- Thumb screw that clamps a hardened 12 mm rod by pressing on its side. Two per instrument, in different places, same part: 4,000 a year.
- Datum: the rod's surface, where the tip presses.
- Place one: M5 thread in an iron lug whose outer face is 10.2 mm out. Place two: M5 thread in a steel collar whose outer face is 6 mm out.
- The tip must clamp before anything else touches the lug or collar.
- Normal use is 0.1 N m from two fingers; a heavy hand gives 0.4 N m.
- At place one, someone may lean on it with 100 N sideways.
- Damp laboratory, wiped daily.

One part has to suit the deeper of the two places. The shank is 15 mm long, which keeps its shoulder nearly 5 mm off the lug and 9 mm off the collar, so the tip always clamps first. The tip is flat, 4 mm across inside its chamfer.

Free-cutting steel turns, threads, knurls and parts off in one set-up, then gets a thin zinc coat. A 3.9 mm relief, 1.5 mm long, lets the threading tool run out.

The knurled head is 15 mm across and 5 mm thick. At 0.1 N m the fingers push with about 7 N each. A neck waisted to 7 mm sets the head out from the shoulder and gives fingertips room behind it.

Leaning 100 N on the outer end, 14.8 mm from the lug, bends the M5 core to about 230 MPa. Drawn bar of this steel yields near 400.

CAD program (FreeCAD, mm):

```python
"""Knob."""

from math import pi, sqrt

import FreeCAD as App
import Part
from FreeCAD import Vector

KNOB_THREAD = 5
KNOB_SHANK = 15
KNOB_D, KNOB_T, KNOB_CHAMFER = 15, 5, 0.8
KNOB_NECK_D, KNOB_NECK_L, KNOB_WAIST_D, KNOB_WAIST_R = 9, 5, 7, 2
KNURL_PITCH, KNURL_DEPTH = 1.2, 0.25
KNOB_RELIEF_D, RELIEF_L = 3.9, 1.5
CHAMFER, EDGE = 0.5, 0.2

head = KNOB_SHANK + KNOB_NECK_L
top = head + KNOB_T
waist_out = KNOB_WAIST_D / 2 + KNOB_WAIST_R
waist_z = head - KNOB_WAIST_R
# Height at which the waist's arc meets the neck
waist_start = waist_z - sqrt(KNOB_WAIST_R**2 - (waist_out - KNOB_NECK_D / 2) ** 2)

lower = Part.makePolygon([
    Vector(0, 0, 0),
    # threaded shank and relief
    Vector(KNOB_THREAD / 2 - CHAMFER, 0, 0),
    Vector(KNOB_THREAD / 2, 0, CHAMFER),
    Vector(KNOB_THREAD / 2, 0, KNOB_SHANK - RELIEF_L),
    Vector(KNOB_RELIEF_D / 2, 0, KNOB_SHANK - RELIEF_L),
    Vector(KNOB_RELIEF_D / 2, 0, KNOB_SHANK),
    # neck and waist
    Vector(KNOB_NECK_D / 2 - EDGE, 0, KNOB_SHANK),
    Vector(KNOB_NECK_D / 2, 0, KNOB_SHANK + EDGE),
    Vector(KNOB_NECK_D / 2, 0, waist_start),
])
waist = Part.Arc(
    Vector(KNOB_NECK_D / 2, 0, waist_start),
    Vector(KNOB_WAIST_D / 2, 0, waist_z),
    Vector(waist_out, 0, head),
).toShape()
upper = Part.makePolygon([
    Vector(waist_out, 0, head),
    # head
    Vector(KNOB_D / 2 - KNOB_CHAMFER, 0, head),
    Vector(KNOB_D / 2, 0, head + KNOB_CHAMFER),
    Vector(KNOB_D / 2, 0, top - KNOB_CHAMFER),
    Vector(KNOB_D / 2 - KNOB_CHAMFER, 0, top),
    Vector(0, 0, top),
    Vector(0, 0, 0),
])
profile = Part.Face(Part.Wire(lower.Edges + [waist] + upper.Edges))
knob = profile.revolve(Vector(0, 0, 0), Vector(0, 0, 1), 360)

groove = Part.Face(Part.makePolygon([
    Vector(KNOB_D / 2 + KNURL_DEPTH, 0, head),
    Vector(KNOB_D / 2, KNURL_DEPTH, head),
    Vector(KNOB_D / 2 - KNURL_DEPTH, 0, head),
    Vector(KNOB_D / 2, -KNURL_DEPTH, head),
    Vector(KNOB_D / 2 + KNURL_DEPTH, 0, head),
])).extrude(Vector(0, 0, KNOB_T))
count = round(pi * KNOB_D / KNURL_PITCH)
knurl = [
    groove.rotated(Vector(0, 0, 0), Vector(0, 0, 1), i * 360 / count)
    for i in range(count)
]

result = knob.cut(knurl)
Part.show(result)
```
